This sheet closes the top of a robot's cabinet, under a decorative deck, and carries two emergency stop buttons.

All positions are from the tower's axis. The cabinet wall is 1.2 mm steel. Its inside measures 473.5 mm across: four side arcs of R538.8 over 23°, four corner arcs of R148.8 over 67°, and 2 mm straights between them. The sheet must become one piece with this wall, which rests on nothing below and hangs from the sheet.

The tower's foot clamps it to a 392 x 310 mm plate below, the long way in x, with six M6 bolts on a 127.5 mm radius, at 30° and every 60° on. An O-ring of 239 mm outside diameter lies in the same layer and must touch the plates above and below. The buttons have 22 mm barrels at x ±217. People hit them hard with the palm. Make 150 a year.

To become one piece with a thin steel wall the sheet should be weldable to it, so I use DC01 steel, laser cut and 1.5 mm thick. It is powder coated after welding.

The outline follows the inside of the wall with a gap of 0.1 mm, close enough for stitch welds without filler. A 240 mm hole leaves the O-ring 0.5 mm all round, so it seals between the plates and not against this sheet. Six 7 mm holes pass the M6 bolts; 4 mm of metal remains between them and the large hole, enough because the sheet is only clamped there.

The 22.3 mm button holes come 8.5 mm from the outer edge. Each button stands between the welded wall, 20 mm outside its centre, and the edge of the plate below, 21 mm inside it. Only the plate bears a palm blow from below. The wall hangs from the sheet, so it stiffens the rim and spreads the blow along it, but the sheet must carry the whole blow over the plate's edge, on a lever of 21 mm; whether 1.5 mm stays flat under hard blows is to be tested.

The part in FreeCAD (millimetres):

```python
"""Cabinet top."""

import FreeCAD as App
import Part
from FreeCAD import Vector
from math import cos, radians, sin

SIDE_R, CORNER_R, SIDE_ARC = 540, 150, 11.5
ROLL_LAND = 2  # straight between two rolled arcs of the cabinet
SHELL_T = 1.2
CAB_TOP_T = 1.5
STOP_X = 217
STOP_HOLE = 22.3
WELL_SEAT = 240
FOOT_BOLT_R = 127.5


def polar(r, angle):
    return Vector(r * cos(radians(angle)), r * sin(radians(angle)), 0)


def ring(r, count, start=0):
    return [polar(r, start + 360 * k / count) for k in range(count)]


def both(*spots):
    return [Vector(s * x, y, 0) for x, y in spots for s in (-1, 1)]


def plan(offset=0, land=ROLL_LAND):
    """The outline of the body, offset outward."""
    arc = radians(SIDE_ARC)
    corner = (SIDE_R - CORNER_R) * sin(arc) + land * cos(arc)
    centre = (SIDE_R - CORNER_R) * cos(arc) - land * sin(arc) - corner
    side = [Vector(0, centre, 0) + polar(SIDE_R + offset, a)
            for a in (-90 - SIDE_ARC, -90, -90 + SIDE_ARC)]
    bend = [Vector(corner, -corner, 0) + polar(CORNER_R + offset, a)
            for a in (-90 + SIDE_ARC, -45, -SIDE_ARC)]
    edges = []
    for k in range(4):
        turn = App.Rotation(Vector(0, 0, 1), 90 * k)
        following = App.Rotation(Vector(0, 0, 1), 90 * (k + 1))
        s = [turn.multVec(p) for p in side]
        b = [turn.multVec(p) for p in bend]
        edges += [
            Part.Arc(*s).toShape(),
            Part.LineSegment(s[2], b[0]).toShape(),
            Part.Arc(*b).toShape(),
            Part.LineSegment(b[2], following.multVec(side[0])).toShape(),
        ]
    return Part.Face(Part.Wire(edges))


def pierced(blank, holes, thickness):
    """A plate less round holes, given as (diameter, spots)."""
    tools = [Part.makeCylinder(d / 2, thickness + 2, spot - Vector(0, 0, 1))
             for d, spots in holes for spot in spots]
    return blank.cut(tools)


FOOT_BOLTS = ring(FOOT_BOLT_R, 6, 30)
DECK_HOLES, STOP_HOLES = [(WELL_SEAT, [Vector(0, 0, 0)]), (7, FOOT_BOLTS)], [(STOP_HOLE, both((STOP_X, 0)))]


def make_cabinet_top():
    top = plan(-SHELL_T - 0.1).extrude(Vector(0, 0, CAB_TOP_T))
    return pierced(top, DECK_HOLES + STOP_HOLES, CAB_TOP_T)


result = make_cabinet_top()
Part.show(result)
```
